Please design one roller for two places on the breaker's main shaft. In one a cam pushes it to close the breaker; in the other a prop stands against it and holds the breaker closed. That makes 1,200 a year.

It turns between two levers whose inner faces are 22 mm apart, on a needle cage of 16 x 22 x 20 mm round a fixed pin. Cam and prop are both 16 mm wide and will be cut to suit your diameter. There is one limit: at the end of an opening stroke the pin's centre comes within 18 mm of the cam.

The prop is the harder case. It holds 1,350 Nm at an arm of 140 mm, so it presses with 9.6 kN, through a rounded nose of 79 mm radius. When tripped, it must roll out from under that load, so friction has to stay low. Expect 10,000 operations, greased, indoors.

Line contact sets the material. With 16 mm against 79 mm radius, 9.6 kN over a 16 mm width gives 0.418 x √(9,600 x 210,000 / (16 x 13.3)) = 1,290 MPa. Soft steel would dent and the prop would stick in the dent. The roller is therefore turned from 16MnCr5 and case-hardened, with a tough core behind the hard skin.

The needles run directly in its 22 mm bore, so there is no separate outer ring. Bore and rim are both ground after hardening, to be round and smooth for rolling.

The diameter is 32 mm. That leaves 5 mm of wall round the needles, and 18 - 16 = 2 mm of air to the cam at the end of an opening stroke. The length of 21 mm covers the whole cage and leaves 0.5 mm to each lever. Small chamfers of 0.5 mm break the outer edges; they lie outside the 16 mm track of cam and prop.

The part in CadQuery (millimetres):

```python
"""Roller."""

import cadquery as cq

PIN_D = 16
ROLLER_D = 32
NEEDLE_CAGE = (22, PIN_D, 20)  # K16x22x20

result = (
    cq.Workplane("XY")
    .circle(ROLLER_D / 2)
    .extrude(10.5, both=True)
    .edges("%CIRCLE")
    .chamfer(0.5)
    .faces(">Z")
    .workplane()
    .hole(NEEDLE_CAGE[0])
)
```
